This is the left wall of a robot's upper arm. It joins shoulder and elbow, and a link pushes on it to raise the arm. Datum: shoulder axis; x runs back, y up. The inner face is 42 mm from the arm's middle.

- Elbow at (0, 502): bearing 20 × 37 × 9, flush with the inner face, about 1 kN.
- Lifting link at (177, -68), on the outside: up to 3.2 kN. Its bearing is 15 × 32 × 13, and the link runs 11 mm off the plate's inner face.
- Inside, a plate with the shoulder bearing lies against it from y 50 to 151, and a spine block from y 172 to 380.
- A 5 mm steel pin crosses the arm at (-9.5, 400) and enters the inner face by 5.5 mm.
- A polyurethane ring of 64 mm diameter surrounds the shoulder axis beside the plate; keep clear.
- A moulded cover encloses it above y 178. Its inner wall has a radius of 62 mm about (0, 178), narrowing to 50 about the elbow, and it must seal on the outer face.
- Customers fix hoses at (±30, 308).
- 300 a year.

The room outside ends where the link runs, so the plate is 10 mm thick with 1 mm of gap. It is 6061, milled on both faces.

The lifting lever is part of the plate, which saves a highly loaded joint. Where it meets the body it is about 62 mm wide. The link's 3.2 kN acts at most 155 mm from there: 496 N m on 10 × 62² / 6 mm³ is 77 N/mm², well within 6061.

At the lever's end, a 15 mm seat 3 mm deep and an M6 thread take the link's pin. The link's bearing stands in a spot face 0.5 mm deep. The edge is hollowed to a 34 mm radius round the shoulder and clears the polyurethane ring by 2 mm.

Nine countersunk M6 screws and four 8 mm dowels join the bearing plate and the spine, with no heads standing out. Higher up, the outline stays 1 mm inside the cover, and a groove 1 mm deep holds its gasket. Two M6 threads serve the hoses.

CAD program (CadQuery, mm):

```python
"""Left arm side."""

import math
import cadquery as cq

UPPER_ARM = 502
CLEARANCE = {3: 3.4, 4: 4.5, 5: 5.5, 6: 6.6, 8: 9}
COUNTERSINK = 2.24  # ISO 10642 head over thread
LEAD_IN = 0.5
SEAT = 0.01
GASKET_SEAT = 1
GASKET_PLAY = 0.2
LEVER_BEARING = (15, 32, 13)  # 3002, two rows, at the lift link's lower end; up to 3.2 kN
ELBOW_BEARING = (20, 37, 9)  # 6904
COVER_WALL = 3
EYE_R = 20
PIN_SEAT = 3
PIN_RELIEF = (30, 0.5)
LEVER = (190, -21)
LEVER_PIN_HEAD = (20, 1.5)
LEVER_SPOT = 0.5
ARM_X = 42
ARM_T = 10
NOSE, NOSE_R = (-58, 111), 20
FOOT_PLATE_SCREWS, FOOT_PLATE_DOWELS = [NOSE, (-20, 64), (26, 68), (26, 136)], [(-32, 134), (3, 80)]
SPINE_SCREWS, SPINE_DOWELS = [(-40, 182), (14, 240), (-50, 276), (8, 276), (-20, 330)], [(-22, 182), (-21, 276)]
CROSS_PIN_AT, CROSS_PIN_D, CROSS_PIN_L = (-9.5, 400), 5, 95
ARM_COVER_R = (65, 53)
ARM_COVER_SCREWS = [(s * u, v) for u, v in ((55, 186), (53, 246)) for s in (1, -1)]
ARM_COVER_FACE_SCREWS = [(0, 372), (0, 408), (-20, 480), (20, 480)]
ACCESSORY_HOLES = [(-30, 308), (30, 308)]
ARM_RIB = [(0, 190, 30), (0, 300, 42), (0, UPPER_ARM, 43.5)]
ARM_GASKET_W = 5
PORT_D = 10


def polar(radius, angle, centre=(0, 0)):
    return (centre[0] + radius * math.cos(math.radians(angle)), centre[1] + radius * math.sin(math.radians(angle)))


def heading(a, b):
    return math.degrees(math.atan2(b[1] - a[1], b[0] - a[0]))


def flipped(points):
    """Points of a side view, as a face on that side has them."""
    return [(x, -y) for x, y in points]


def contour(*corners):
    """The outline of a taut band that runs anticlockwise round circles (x, y, radius)."""
    runs = []
    for (x0, y0, r0), (x1, y1, r1) in zip(corners, corners[1:] + corners[:1]):
        way = heading((x0, y0), (x1, y1)) + math.degrees(math.asin((r0 - r1) / math.hypot(x1 - x0, y1 - y0)))
        runs.append((polar(r0, way - 90, (x0, y0)), polar(r1, way - 90, (x1, y1)), way))
    outline = cq.Workplane("XY").moveTo(*runs[-1][1])
    for (x, y, r), (_, _, before), (leave, end, way) in zip(corners, runs[-1:] + runs, runs):
        bend = (way - before) % 360 if r > 0 else -((before - way) % 360)
        outline = outline.threePointArc(polar(r, before + bend / 2 - 90, (x, y)), leave).lineTo(*end)
    return outline.close()


def arm_seal(width, depth):
    """A band under the arm cover's rib, with an eye round each port."""

    def rim(grow):
        return contour(*((x, y, r + grow) for x, y, r in ARM_RIB + ARM_RIB[1:2])).extrude(depth)

    room = rim(-width / 2)
    eye_r = (PORT_D + ARM_GASKET_W + width) / 2
    for x, y in ACCESSORY_HOLES:
        room = room.cut(contour((x, y, eye_r), (x * 1.4, y, eye_r)).extrude(depth))
    ports = cq.Workplane("XY").pushPoints(ACCESSORY_HOLES).circle((PORT_D + ARM_GASKET_W - width) / 2).extrude(depth)
    return rim(width / 2).cut(room).cut(ports)


lever = polar(*LEVER)
outer = cq.Workplane("XY", origin=(0, 0, ARM_T))
inner = cq.Workplane(cq.Plane(origin=(0, 0, 0), xDir=(1, 0, 0), normal=(0, 0, -1)))  # looks down; its Y is reversed
low, high = (r - COVER_WALL - 1 for r in ARM_COVER_R)

plate = (
    contour((*lever, EYE_R + 2), (low + 61, 102, -60), (0, UPPER_ARM, high), (-low - 21, 152, -20), (*NOSE, NOSE_R), (-20, 64, 16), (0, 0, -34))
    .extrude(ARM_T)
    .faces(">Z")
    .edges()
    .chamfer(1)
)

# Elbow bearing, dowels and cross pin: fitted holes with a lead-in
elbow_d = ELBOW_BEARING[1] - SEAT
plate = (
    plate.copyWorkplane(inner)
    .pushPoints([(0, -UPPER_ARM)])
    .hole(32)
    .pushPoints([(0, -UPPER_ARM)])
    .cskHole(elbow_d, elbow_d + 2 * LEAD_IN, 90, ELBOW_BEARING[2])
    .pushPoints(flipped(FOOT_PLATE_DOWELS + SPINE_DOWELS))
    .cskHole(8, 8 + 2 * LEAD_IN, 90)
    .pushPoints(flipped([CROSS_PIN_AT]))
    .cskHole(CROSS_PIN_D, CROSS_PIN_D + 2 * LEAD_IN, 90, CROSS_PIN_L / 2 - ARM_X + 0.2)
)

# Lever pin: spot face, relief round the head, seat and screw hole
spot_r, head_r, pin_r = LEVER_BEARING[1] / 2 + 1, LEVER_PIN_HEAD[0] / 2, LEVER_BEARING[0] / 2
spot_z = ARM_T - LEVER_SPOT
lever_bore = (
    cq.Workplane("XZ", origin=(*lever, 0))
    .polyline([
        (0, ARM_T),
        (spot_r, ARM_T),
        (spot_r, spot_z - PIN_RELIEF[1]),
        (head_r, spot_z - PIN_RELIEF[1]),
        (head_r, spot_z),
        (pin_r + LEAD_IN, spot_z),
        (pin_r, spot_z - LEAD_IN),
        (pin_r, spot_z - PIN_SEAT),
        (3, spot_z - PIN_SEAT),
        (3, 0),
        (0, 0),
    ])
    .close()
    .revolve(360, (0, 0), (0, 1))
)
plate = plate.cut(lever_bore)

# Gasket groove
groove = arm_seal(ARM_GASKET_W + 2 * GASKET_PLAY, GASKET_SEAT)
plate = plate.cut(groove.translate((0, 0, ARM_T - GASKET_SEAT)))

# Screws; a hole of a screw's own diameter is tapped
plate = (
    plate.copyWorkplane(outer)
    .pushPoints(FOOT_PLATE_SCREWS + SPINE_SCREWS)
    .cskHole(CLEARANCE[6], COUNTERSINK * 6, 90)
    .pushPoints(ACCESSORY_HOLES)
    .hole(6)
    .pushPoints(ARM_COVER_SCREWS)
    .hole(3)
    .pushPoints(ARM_COVER_FACE_SCREWS)
    .hole(3, ARM_T - 2)
)

result = plate
```
